- Upper half of a snap hinge for a drone's folding arm. It must press the arm to its stop at both ends of the swing and push it over from the middle.
- z is measured along the hinge axis from the underside of the arm's knuckle, which lies 0.5 mm above the slot's floor.
- Above: an oval pocket in the plastic shell, 10.26 x 6.26 mm at its mouth, from z 14.3 to 17.5, keeps the cam from turning.
- Below: a sliding cam with two opposite lobes on a ring of radius 3.2 to 5.2 mm. They are 1.55 mm high, with 42° sides and a crest 16° wide.
- The lobes stop 53° to 56° either side of the middle.
- Spring force: about 65 N at the stops, 105 N in the middle.
- A 3.95 mm steel pin ends at z 16.8 and must be held by this part.
- Around it: the arm's bore, 10.6 mm.
- The arm must resist 0.16 N m at its stops. Greased; 240,000 a year.

Two slopes do the two jobs. Near each stop a 42° flank meets the lobe's side and gives 65 N x 4.2 mm x tan 42° = 0.25 N m before friction, above the 0.16 N m asked. Further in, a 15° flank rises 0.72 mm to a ridge at the middle, 0.04 mm wide. Against a lobe that ends in a ridge too, it drives the arm to whichever stop is nearer from half a degree off the middle. A flat crest 9° wide would lie on the lobe's flat 16° crest within 12.5° of the middle, and the arm could stay where it is left; a ridge on this part alone would still leave 8°. So the sliding cam's designer is asked to give each lobe a roof of the same slope, 0.16 mm high. The roof presses the spring 0.16 mm further, to about 110 N in the middle. The teeth are 0.2 mm higher than the lobes' sides, so that the roof clears the disc by 0.12 mm at the 56° stop. The steep flank runs on past the 56° stop, so the cam still presses there.

The two teeth are 1.75 mm high and stand on a disc 10.5 mm across and 1.4 thick, which clears the arm's bore. An oval key, 10.2 x 6.2 x 2.9 mm, fills the shell's pocket. The 3.93 mm bore, honed after hardening, grips the pin with 0.02 mm of interference. Where the key is 6.2 mm across, the hoop stress is 200,000 MPa x 0.02 / (2 x 3.95) x (1 + 3.95² / 6.2²) = 710 MPa, and the pin is held with over 1,000 N, against the spring's 110 N. An interference of 0.06 mm would give 2,100 MPa, and steel of 50 HRC breaks at about 1,700.

Sliding steel faces need hardness, and milling these flanks 240,000 times would be slow. So the cam is metal injection moulded in stainless 420 and hardened to 50 HRC.

The model, in CadQuery:

```python
"""Fixed cam."""

import math
import cadquery as cq

KNUCKLE_H = 14.0
CAM_D = 10.5
CAM_RING = (3.2, 5.2)
CAM_DEPTH = 1.75  # height of the teeth
CAM_ANGLE = 53
PIN_D = 4.0
SHANK_D = PIN_D - 0.05  # of the pin, which runs in a reamed bush
CAM_FLANKS = [(42, 0.55), (15.1, 0.72)]  # slope and lift of the steep flank that holds the arm, and of the gentle one up to the crest, a ridge 0.04 wide
CAM_KEY = (10.2, 6.2, 3.2)


def tan(degrees):
    return math.tan(math.radians(degrees))


def polar(r, degrees):
    return r * math.cos(math.radians(degrees)), r * math.sin(math.radians(degrees))


CAM_FACE = KNUCKLE_H - 1.1  # clears the roofs of the lobes at the stops
CAM_LOBE = 8
STEEP, GENTLE = (math.degrees(2 / (sum(CAM_RING) * tan(slope))) for slope, _ in CAM_FLANKS)  # degrees of flank for each mm of lift


def cam_teeth(*rows):
    """Two opposite teeth; each row is a z and half their angle there."""
    ends = [
        cq.Wire.makePolygon(
            [(*polar(r, angle), z) for r, angle in [(1, -a), (8, -a), (8, 0), (8, a), (1, a)]],
            close=True,
        )
        for z, a in rows
    ]
    ring = cq.Workplane("XY").circle(CAM_RING[1]).circle(CAM_RING[0]).extrude(20)
    tooth = cq.Workplane(obj=cq.Solid.makeLoft(ends, True)).intersect(ring)
    return tooth.union(tooth.rotate((0, 0, 0), (0, 0, 1), 180))


(_, steep_lift), (_, gentle_lift) = CAM_FLANKS
crest, knee = CAM_FACE - CAM_DEPTH, CAM_ANGLE - CAM_LOBE - steep_lift * STEEP
teeth = cam_teeth(
    (CAM_FACE, knee + (CAM_DEPTH - gentle_lift) * STEEP),
    (crest + gentle_lift, knee),
    (crest, knee - gentle_lift * GENTLE),
)

cam = (
    cq.Workplane("XY", origin=(0, 0, CAM_FACE))
    .circle(CAM_D / 2)
    .extrude(KNUCKLE_H + 0.3 - CAM_FACE)
    .faces(">Z")
    .workplane()
    .slot2D(*CAM_KEY[:2], 90)
    .extrude(CAM_KEY[2] - 0.3)
    .faces(">Z")
    .edges()
    .chamfer(0.3)
    .union(teeth)
    .cut(cq.Workplane("XY").circle((SHANK_D - 0.02) / 2).extrude(20))  # honed after hardening
)

result = cam
```
